On a robot's upper arm, a 25 mm thick link, a hoop of eight cables comes down from above and has to be gripped beside the link. Its 20 mm sleeve runs upright there, 14.5 mm out from the link's flat edge, and the grip's middle lies 59 mm above the link's underside. The sleeve ends at the grip; four of the cables run on down past the link without it, some 8 mm off its edge. The edge has two M4 threads, one over the other, 7 and 19 mm above the underside. The grip is a bought saddle, 12 mm long, with two M4 screws 32 mm apart across the sleeve; its seat lies 11.5 mm from the sleeve's middle. The loop may pull with 20 N. Each year 200 are needed.

The saddle's seat lies 14.5 - 11.5 = 3 mm off the link's edge and parallel to it. A flat piece of 3 mm sheet therefore does the job without a bend. I cut it by laser from stainless 304, as a T.

The head is 44 x 14 mm, which takes the saddle's screws with 4 mm of metal beyond each. Their M4 threads are cut in the sheet. The stem is 22 mm wide and runs down to 1 mm above the link's underside, with two 4.5 mm holes for the screws into the link.

A 20 N pull acts 40 mm above the upper screw. Its hole leaves 17.5 × 3² / 6 = 26 mm³ there, which gives 30 MPa, so the narrow stem is enough. All corners are rounded by 4 mm, so that they do not snag the sleeve.

CAD program (FreeCAD, mm):

```python
"""Hoop stay."""

import FreeCAD as App
import Part
from FreeCAD import Vector

CLEAR = {3: 3.4, 4: 4.5, 5: 5.5, 6: 6.6}
TRUNK_D = 20
SADDLE_WALL = 1.5
SADDLE_EAR = 4.5  # from its wall to a screw, and from there to its end
STAY_T = 3
STAY_CORNER = 4
# on link one's far edge; z and holes count from the link's underside
HOOP_STAY_Z = 59
HOOP_STAY_HEAD = (14, 44)
HOOP_STAY_STEM = (58, 22)
HOOP_STAY_HOLES_Z = (7, 19)


def drilled(shape, d, points):
    holes = [Part.makeCylinder(d / 2, STAY_T + 2, Vector(x, y, -1)) for x, y in points]
    return shape.cut(holes)


def saddle_holes(d):
    return [(0, s * (d / 2 + SADDLE_WALL + SADDLE_EAR)) for s in (-1, 1)]


HOOP_STAY_HOLES = [(HOOP_STAY_Z - z, 0) for z in HOOP_STAY_HOLES_Z]


def hoop_stay_plate():
    """About its saddle; x runs down."""
    head_x, head_y = HOOP_STAY_HEAD
    stem_x, stem_y = HOOP_STAY_STEM
    head = Part.makeBox(head_x, head_y, STAY_T, Vector(-head_x / 2, -head_y / 2, 0))
    stem = Part.makeBox(stem_x, stem_y, STAY_T, Vector(0, -stem_y / 2, 0))
    plate = head.fuse(stem).removeSplitter()
    corners = [e for e in plate.Edges if e.BoundBox.ZLength > STAY_T / 2]
    return plate.makeFillet(STAY_CORNER, corners)


stay = hoop_stay_plate()
stay = drilled(stay, CLEAR[4], HOOP_STAY_HOLES)
stay = drilled(stay, 4, saddle_holes(TRUNK_D))

result = stay
Part.show(result)
```
